This cover closes the outer half of a robot's ball-shaped wrist over its electronics, and must come off for service and stand knocks from cartons. With z along the wrist's pitch axis and x toward the hand, it continues the other half of the ball, 58 mm in radius, which ends at z 2.5, and meets a sleeve 47 mm in radius that begins at x 76; a circuit board 52 mm across reaches z 43 and its cable feet z 49, up to 25 mm from the axis. Two M4 screws come through the metal link, whose top lies at z 17, at (49, ±17) and end at z 28; their heads, which also hold that other half, face the forearm's cuff, which begins at z -0.5 and covers them in every pose; no screw may show on this side, the colour must survive scratches, and 200 a year are needed.

A coloured, tough skin with a double curve, 200 times a year, is worth a mould. PC-ABS takes knocks, and since the colour goes right through, scratches do not show white.

The ball runs on a tangent into a cone that meets the sleeve's 47 mm, so there is no step for a carton to catch. The wall is 2 mm, which leaves more than 1 mm above the cable feet. The edge stops at z 2.7, 0.2 short of the other half, so the two never bind. The mould opens straight along z, and the edge toward the sleeve and the bosses have 0.6° of draft.

Two bosses, 9 mm across at their ends, stand on the link at z 17 and hold M4 inserts 8 mm long. The screws pull the dome down from the far side, so its outside stays free of holes. They end at z 28, beyond the inserts, so each boss stays hollow up to the skin. Their heads are out of reach while the wrist is on the forearm: for service, first part the lead's plugs and undo the six M4 screws, all under the cuff's own dome, and take the wrist off; then this dome and the other half come off together.

The model, in CadQuery:

```python
"""Wrist dome."""

import math
import cadquery as cq

WRIST_R, SKIN, SPLIT_GAP = 58, 2, 0.5
PARTING = SPLIT_GAP + SKIN
DRAFT = 0.6
INSERT_D = 5
INSERT_LENGTH = 8
PLATE = 14
RIM, RIM_R = 75.5, 47
LUGS = (49, 17)
BOSS_D = 9


def round_skin(r, x, end, wall):
    """A ball that runs on a tangent into the link's cone."""
    lean = math.asin(r / math.hypot(x, end)) - math.atan2(end, x)
    r, end = r - wall, end - wall
    tangent = (r * math.sin(lean), r * math.cos(lean))
    middle = (-r * math.sqrt(0.5), r * math.sqrt(0.5))
    return (
        cq.Workplane(cq.Plane((0, 0, 0), (1, 0, 0), (0, 1, 0)))
        .moveTo(-r, 0)
        .threePointArc(middle, tangent)
        .lineTo(x, end)
        .lineTo(x, 0)
        .close()
        .revolve(360, (0, 0, 0), (1, 0, 0))
    )


slope = math.tan(math.radians(DRAFT))
top = WRIST_R + 2

# the dome's side of the parting, with a drafted wall at the rim
low = PARTING + 0.2
rim = (RIM - 0.1) / math.cos(math.radians(DRAFT))
side = (
    cq.Workplane("XZ")
    .polyline([(-top, low), (rim - low * slope, low), (rim - top * slope, top), (-top, top)])
    .close()
    .extrude(top, both=True)
)
cover = (
    round_skin(WRIST_R, RIM, RIM_R, 0)
    .cut(round_skin(WRIST_R, RIM, RIM_R, SKIN))
    .intersect(side)
)

# drafted bosses, screwed from the collar into inserts
seat = PLATE + SKIN + 2 * SPLIT_GAP
step = seat + INSERT_LENGTH + 1
core_r = (INSERT_D - 0.2) / 2
bosses = (
    cq.Workplane("XZ", origin=(*LUGS, 0))
    .polyline([
        (INSERT_D / 2, seat),
        (BOSS_D / 2, seat),
        (BOSS_D / 2 + (top - seat) * slope, top),
        (core_r - (top - step) * slope, top),
        (core_r, step),
        (INSERT_D / 2, step),
    ])
    .close()
    .revolve(360, (0, 0, 0), (0, 1, 0))
    .mirror("XZ", union=True)
    .intersect(round_skin(WRIST_R, RIM, RIM_R, SKIN / 2))
)

result = cover.union(bosses)
```
